The part wanted is the backbone of a draw-wire length sensor: it holds every component, and the housing slides off around it. Datum: middle of the lower edge, front face; x across, z up.

- Housing: 76 mm wide inside, 106 mm high. End covers screw on with M3 × 8 at x = ±28, through 2 mm.
- Bracket: a flat face at x = -40.3, with M3 × 10 countersunk screws through 4 mm at z = 68 and 94. The housing has a 7 mm slot there, open at the top and full width down to z = 62.5; its round end reaches z = 59.
- Potentiometer behind, axis at (-11, 78): 10 mm pilot, M9 × 0.75 bush 8 mm long, nut 2.4 mm high.
- Spring housing in front on the same axis: 35.95 mm spigot, 3 mm long. It must run true to the shaft within about 0.1 mm. M3 fixings at (-32.4, 76.1), (-23.3, 60.4) and (7.6, 88.8).
- Circuit board behind: M3 at x = ±23, z = 21 and 47.
- Wire pull under 4 N. Six a year.

Screws enter this plate from its faces and its edges, and the edges decide the thickness. An M3 thread in a 6 mm edge leaves 1.5 mm of metal each side. So it is a 6 mm plate of 6061-T6, laser-cut and then machined.

The potentiometer cannot clamp on 6 mm: with its 2.4 mm nut that needs 8.4 mm of bush, and there are 8. A 36 mm seat sunk 3.5 mm into the front leaves a 2.5 mm web for it. The same seat centres the spring housing. Seat and 10 mm shaft hole are cut in line on the mill, which keeps the two parts true to each other.

The body is 75.4 mm wide, 0.3 mm clear of the housing on each side. From z = 63 up, a tongue reaches 2.6 mm further to meet the bracket through the housing's slot. Edge threads are 7 mm deep, for 6 mm of screw.

CAD program (OpenSCAD, mm):

```openscad
// Box chassis. Drawn flat: its y is the brief's z, the front face is z = 0 and the back is z = 6.

$fn = 96;
eps = 0.01;

SMALL_LEAD_IN = 0.3;
BOX_X = 80;
BOX_Z = 106;
BOX_WALL = 2;
LID_SCREW_X = 28;
BRACKET_SCREWS_Z = [68, 94];
M3_CORE = 2.5;
M3_DEPTH = 7;
CHASSIS = 6;
CHASSIS_PLAY = 0.3;
CHASSIS_WIDTH = BOX_X - 2 * (BOX_WALL + CHASSIS_PLAY);
// the chassis reaches the bracket through a slot, so the housing slides off while the chassis stays on its bracket
TONGUE_X = -BOX_X / 2 - CHASSIS_PLAY;
TONGUE_Z = 63;
DRUM_X = -11;
DRUM_Z = 78;
POT_WEB = 2.5;
POT_HOLE = 10;
CUP_SEAT = 36;
CUP_SCREW_RADIUS = 21.5;
CUP_SCREW_ANGLES = [185, 235, 30];
// x, z; the first two of the spring housing's fixings are standoffs, which also take the outer housing's two side screws
CUP_HOLES = [for (a = CUP_SCREW_ANGLES) [DRUM_X + CUP_SCREW_RADIUS * cos(a), DRUM_Z + CUP_SCREW_RADIUS * sin(a)]];
BOARD_Z = 34;
BOARD_HOLES = [for (x = [-1, 1], y = [-1, 1]) [x * 23, y * 13]];

CHASSIS_HOLES = concat(CUP_HOLES, [for (p = BOARD_HOLES) [p.x, BOARD_Z + p.y]]);

module chassis_outline() {
    translate([-CHASSIS_WIDTH / 2, 0])
        square([CHASSIS_WIDTH, BOX_Z]);
    translate([TONGUE_X, TONGUE_Z])
        square([-TONGUE_X, BOX_Z - TONGUE_Z]);
}

// The spring housing's seat with its lead-in, and the pot's hole through the web.
module cup_seat() {
    rotate_extrude()
        polygon([
            [0, -eps],
            [CUP_SEAT / 2 + SMALL_LEAD_IN + eps, -eps],
            [CUP_SEAT / 2, SMALL_LEAD_IN],
            [CUP_SEAT / 2, CHASSIS - POT_WEB],
            [POT_HOLE / 2, CHASSIS - POT_WEB],
            [POT_HOLE / 2, CHASSIS + eps],
            [0, CHASSIS + eps]
        ]);
}

// An M3 screw's hole into an edge, running up from z = 0.
module edge_screw() {
    translate([0, 0, -eps]) {
        cylinder(r = 1.5, h = M3_DEPTH + eps);
        cylinder(d = M3_CORE, h = M3_DEPTH + 2 + eps);
    }
}

difference() {
    linear_extrude(CHASSIS)
        chassis_outline();

    translate([DRUM_X, DRUM_Z, 0])
        cup_seat();

    for (p = CHASSIS_HOLES)
        translate([p.x, p.y, -eps])
            cylinder(r = 1.5, h = CHASSIS + 2 * eps);

    for (x = [LID_SCREW_X, -LID_SCREW_X]) {
        translate([x, 0, CHASSIS / 2])
            rotate([-90, 0, 0])
                edge_screw();
        translate([x, BOX_Z, CHASSIS / 2])
            rotate([90, 0, 0])
                edge_screw();
    }

    for (z = BRACKET_SCREWS_Z)
        translate([TONGUE_X, z, CHASSIS / 2])
            rotate([0, 90, 0])
                edge_screw();
}
```
